Under a robot's gripping head, this cover closes the gap between two side plates and carries a sensor. The plates are 12 mm thick and 214 mm apart over their outer faces. Take as origin the corner in their lower edges, rounded to 4 mm. From there one edge runs level toward the jaws for 125 mm, and the other rises to the rear at 47 degrees for 133 mm. Each edge has an M4 thread in the middle of its thickness, 45 mm along the level part and 74 mm up the slope. The sensor weighs 60 g and has a 22 mm neck that reaches 24 mm inward, with a nut; it belongs 42 mm forward, midway between the plates. An air cylinder lies 31 mm above the level edge. The wrist carries every gram. Twenty a year.

Since the wrist carries it, I use aluminium: about 0.28 kg, where steel of the same thickness would be 0.83 kg. The pan is one 2 mm sheet, 214 mm wide, laser-cut and folded once by 47 degrees to follow both edges. 5052-H32 takes the fold at a 3 mm inside radius, where 6061-T6 tends to crack. That radius is smaller than the plates' 4 mm corner, so the sheet lies flat on the edges on both sides of it. Four 5 mm holes take the M4 screws; the half millimetre of play all round allows for the error of the fold. The sensor sits in a 22.3 mm hole, and its neck ends about 9 mm below the cylinder. The sheet stops short of both ends of the plates. It comes off with four screws, is tumbled, and is painted.

CAD program (CadQuery, mm):

```python
"""Head pan, in side view: x points to the rear, y up. The origin is on the wrist axis, midway between the plates; the corner in their lower edges is HEAD_KEEL."""

import math
import cadquery as cq

SIDES = (-1, 1)
PANEL_HOLE = 22.3  # IEC 60947-5-1


def sin(a):
    return math.sin(math.radians(a))


def cos(a):
    return math.cos(math.radians(a))


def polar(r, a, centre=(0, 0)):
    return centre[0] + r * cos(a), centre[1] + r * sin(a)


def heading(a, b):
    return math.degrees(math.atan2(b[1] - a[1], b[0] - a[0]))


TOOL_Y = 95
HEAD_T, HEAD_TOP, HEAD_LOW = 12, -90, -188
HEAD_HEEL = (8, HEAD_TOP)
HEAD_KEEL = (-82, HEAD_LOW)
PAN_LINE = [polar(4, heading(HEAD_HEEL, HEAD_KEEL), HEAD_HEEL), HEAD_KEEL, (-200, HEAD_LOW)]  # the sheet lies left of it
PAN_T, PAN_RADIUS, PAN_WIDTH = 2, 3, 2 * (TOOL_Y + HEAD_T)
PAN_SCREWS, PART_SENSOR_AT = [(0, 55), (1, 45)], 42


def on_pan(flange):
    """A workplane on a flange, from the start of its line; x runs along the line and z points into the sheet."""
    way = heading(*PAN_LINE[flange:flange + 2])
    return cq.Workplane(cq.Plane((*PAN_LINE[flange], 0), (cos(way), sin(way), 0), (-sin(way), cos(way), 0)))


# The other side of the sheet, with its corner on the bisector of the bend
ways = [heading(a, b) for a, b in zip(PAN_LINE, PAN_LINE[1:])]
turn = (ways[1] - ways[0] + 180) % 360 - 180
back = [
    polar(PAN_T, ways[0] + 90, PAN_LINE[0]),
    polar(PAN_T / cos(turn / 2), ways[0] + 90 + turn / 2, PAN_LINE[1]),
    polar(PAN_T, ways[1] + 90, PAN_LINE[2]),
]

pan = (
    cq.Workplane("XY")
    .polyline([*PAN_LINE, *back[::-1]])
    .close()
    .extrude(PAN_WIDTH / 2, both=True)
)
for corner, radius in ((HEAD_KEEL, PAN_RADIUS), (back[1], PAN_RADIUS + PAN_T)):
    pan = pan.edges("|Z").edges(cq.selectors.NearestToPointSelector((*corner, 0))).fillet(radius)

for flange, run in PAN_SCREWS:
    pan = (
        pan.copyWorkplane(on_pan(flange))
        .pushPoints([(run, s * (TOOL_Y + HEAD_T / 2)) for s in SIDES])
        .circle(5 / 2)
        .cutBlind(PAN_T)
    )

pan = (
    pan.copyWorkplane(on_pan(1))
    .pushPoints([(PART_SENSOR_AT, 0)])
    .circle(PANEL_HOLE / 2)
    .cutBlind(PAN_T)
)

result = pan
```
